- 9,000 of these are needed a year.
- Job: lift unloaded 3.175 mm balls out of a screw's groove, over one crest, and into the groove one lead back. It works both ways, at up to 2,500 rpm.
- Datum: the screw's axis, with x outward through the middle of the part's hole and z = 0 on the crest to be crossed.
- Screw: 20 mm outside, left hand, 5 mm lead, ball circle 20.6.
- Nut: a round hole, 10.5 H8, from the 21.2 mm bore out to the barrel. A 36 mm housing bore closes the outside.
- Nut's groove: turns at z = ±2.5. On each, one side of the hole carries balls and the other side is empty.
- Balls arrive through 3.5 mm ramps that meet the part 26° either side of x.
- The part can only be fitted from inside the bore, and must not turn or move outward.
- Surroundings: grease and coolant mist.

The balls only push each other through here, so a plastic guide is enough. Acetal slides well and hardly swells in coolant mist, and 9,000 a year pays for a mould.

An S-shaped channel lifts each ball 1.6 mm, which clears the crest by 0.31 mm. Its 1.75 mm radius gives the ball 0.16 mm of room, and its open legs are drafted 4° so that it leaves the mould.

The body is 10.4 mm across. Six raised lands at 10.6 mm make the press fit in the 10.5 mm hole, and a 10° taper at the top leads them in.

Two wings lie in the empty sides of the nut's groove. They span 14 mm, so each reaches at least 1.75 mm past the hole's edge, sets the part's angle and stops it moving outward.

The flat top is at x = 16.7 mm. Its rim comes to a radius of about 17.5 mm, inside the housing's 18. The inner face, at radius 10.25, clears the screw by 0.25 mm.

The part in FreeCAD (millimetres):

```python
"""Deflector."""

from math import asin, cos, pi, radians, sin, tan
import FreeCAD as App
import Part
from FreeCAD import Vector

SCREW_D, LEAD = 20, 5
BALL_D, BALL_CIRCLE = 3.175, 20.6
TRACK_R = BALL_CIRCLE / 2
WINDOW_D = 10.5
PLUG_TOP = 16.7  # below the barrel's seat
PLUG_D, PLUG_TOP_D, PLUG_TAPER = WINDOW_D - 0.1, WINDOW_D - 0.3, 10  # the taper leads the lands in over the window's edge
LANDS, LAND_W, LAND_D = 6, 1.5, WINDOW_D + 0.1  # raised lands alone make the press fit
PLUG_INNER_R, WING_SPAN = 10.25, 14
CLIMB, CROSSING, LIFT = 32, 22, 1.6  # degrees each way at which a ball starts to rise, and to change grooves; how far it rises
CHANNEL_R, DRAFT = 1.75, 4
X, Z = Vector(1, 0, 0), Vector(0, 0, 1)


def wound(angle, z=0):
    """A place turned by angle along the left-hand helix that passes angle 0 at z."""
    return App.Placement(Vector(0, 0, z - LEAD * angle / 360), App.Rotation(Z, angle))


def coil(section, angle=360):
    """A section in the XZ plane, swept up the helix."""
    path = Part.makeHelix(LEAD, LEAD * angle / 360, TRACK_R, 0, True)
    return Part.Wire(path.Edges).makePipeShell([section], True, True)


def u_section(r, legs=2):
    """A half round toward +x on drafted legs."""
    x, y = r * sin(radians(DRAFT)), r * cos(radians(DRAFT))
    foot = (x - legs * y / r, y + legs * x / r)
    top, bottom = Vector(x, y, 0), Vector(x, -y, 0)
    arc = Part.Arc(top, Vector(r, 0, 0), bottom).toShape()
    sides = Part.makePolygon([bottom, Vector(foot[0], -foot[1], 0), Vector(foot[0], foot[1], 0), top])
    return Part.Wire([arc] + sides.Edges)


def ball_path(angle):
    """A ball's centre, angle degrees from the middle of its deflector."""
    across = sin(pi / 2 * max(-1, min(1, angle / CROSSING)))
    r = TRACK_R + LIFT * sin(pi / 2 * max(0, min(1, (CLIMB - abs(angle)) / CROSSING))) ** 2
    return Vector(r * cos(radians(angle)), r * sin(radians(angle)), LEAD * (across / 2 - angle / 360))


def channel():
    """The S-shaped way over the crest, run out along both grooves."""
    sections = []
    for angle in range(-60, 61, 4):
        ahead = (ball_path(angle + 1) - ball_path(angle - 1)).normalize()
        outward = (X - ahead * ahead.x).normalize()
        place = App.Placement(ball_path(angle), App.Rotation(outward, ahead.cross(outward), ahead, "ZXY"))
        sections.append(u_section(CHANNEL_R).transformed(place.toMatrix()))
    return Part.makeLoft(sections, True, False, False, 8)


def plug_profile():
    """The plug's round with its lands, in the YZ plane."""
    def at(r, angle):
        return Vector(0, r * cos(angle), r * sin(angle))

    plug_r, land_r = PLUG_D / 2, LAND_D / 2
    root, tip = asin(LAND_W / PLUG_D), asin(LAND_W / LAND_D)  # half a land's width, as angles
    step = 2 * pi / LANDS
    edges = []
    for i in range(LANDS):
        a = i * step
        edges += [
            Part.LineSegment(at(plug_r, a - root), at(land_r, a - tip)).toShape(),
            Part.Arc(at(land_r, a - tip), at(land_r, a), at(land_r, a + tip)).toShape(),
            Part.LineSegment(at(land_r, a + tip), at(plug_r, a + root)).toShape(),
            Part.Arc(at(plug_r, a + root), at(plug_r, a + step / 2), at(plug_r, a + step - root)).toShape(),
        ]
    return Part.Face(Part.Wire(edges))


upright = App.Placement(Vector(TRACK_R, 0, 0), App.Rotation(X, 90))
wing = coil(u_section(BALL_D / 2).transformed(upright.toMatrix()), 50)
wing = wing.transformed(wound(-5, LEAD / 2).toMatrix())

deflector = plug_profile().extrude(Vector(PLUG_TOP, 0, 0))
deflector = deflector.common(
    Part.makeCone(PLUG_TOP_D / 2 + PLUG_TOP * tan(radians(PLUG_TAPER)), PLUG_TOP_D / 2, PLUG_TOP, Vector(), X)
)
deflector = deflector.multiFuse([wing, wing.rotated(Vector(), X, 180)])  # they lie in the nut's idle groove
deflector = deflector.common(
    Part.makeBox(2 * SCREW_D, WING_SPAN, SCREW_D, Vector(-SCREW_D, -WING_SPAN / 2, -SCREW_D / 2))
)
bore = Part.makeCylinder(PLUG_INNER_R, SCREW_D, Vector(0, 0, -SCREW_D / 2))
deflector = deflector.cut(bore.rotated(Vector(), Z, 180))
deflector = deflector.cut(channel())

result = deflector.removeSplitter()
Part.show(result)
```
